In front of a 480p camera on a toy drone goes a clear cover that keeps dust and fingers off the lens. It sits in a ring with a 5.7 mm bore, which opens behind a seat face into a 7.7 mm recess. From that seat, the bore's edge is 0.95 mm ahead, a protective bead 1.4 mm ahead, and the lens face 1.3 mm behind, with a light opening of 3.2 mm. The cover must not come loose toward the outside, where a child could pick it up. Volume is 100,000 a year, for indoor use.

Clear light over the middle 3.2 mm, and no way out to the front: a stepped plug put in from behind does both. Its 5.6 mm front fills the bore with 0.05 mm of play a side and ends 1.1 mm ahead of the seat, 0.3 mm short of the bead. A 7.2 mm flange, 1 mm thick, stops against the seat and gives the glue its land. That leaves 0.3 mm to the lens.

Acrylic moulds clear from a polished cavity and needs no later polishing. Both optical faces are flat and parallel, so the picture is not distorted.

The gate would leave a stub in a round flange's way, so the flange has a flat 3.1 mm from the axis. The stub stands there, inside the recess and outside the light's path. A 0.15 mm chamfer leads the plug into the bore.

CAD program (CadQuery, mm):

```python
"""Lens window. Goes into the bezel from behind, as far as its flange.

The origin is on the camera's tilt axis, 8.9 mm behind the seat; the outside lies toward -y.
"""

import math
import cadquery as cq

GLASS_D = 5.6
GLASS_FRONT = -10
GLASS_SEAT = -8.9
GLASS_FLANGE_D, GLASS_FLANGE_T, GLASS_FLAT = 7.2, 1, 3.1  # behind the bezel; the flat leaves room for the gate's vestige

half_flat = math.sqrt((GLASS_FLANGE_D / 2) ** 2 - GLASS_FLAT**2)

flange = (
    cq.Workplane("XZ", origin=(0, GLASS_SEAT, 0))
    .moveTo(-half_flat, -GLASS_FLAT)
    .threePointArc((0, GLASS_FLANGE_D / 2), (half_flat, -GLASS_FLAT))
    .close()
    .extrude(-GLASS_FLANGE_T)
)

window = (
    cq.Workplane("XZ", origin=(0, GLASS_SEAT, 0))
    .circle(GLASS_D / 2)
    .extrude(GLASS_SEAT - GLASS_FRONT)
    .faces("<Y")
    .edges()
    .chamfer(0.15)
    .union(flange)
)

result = window
```
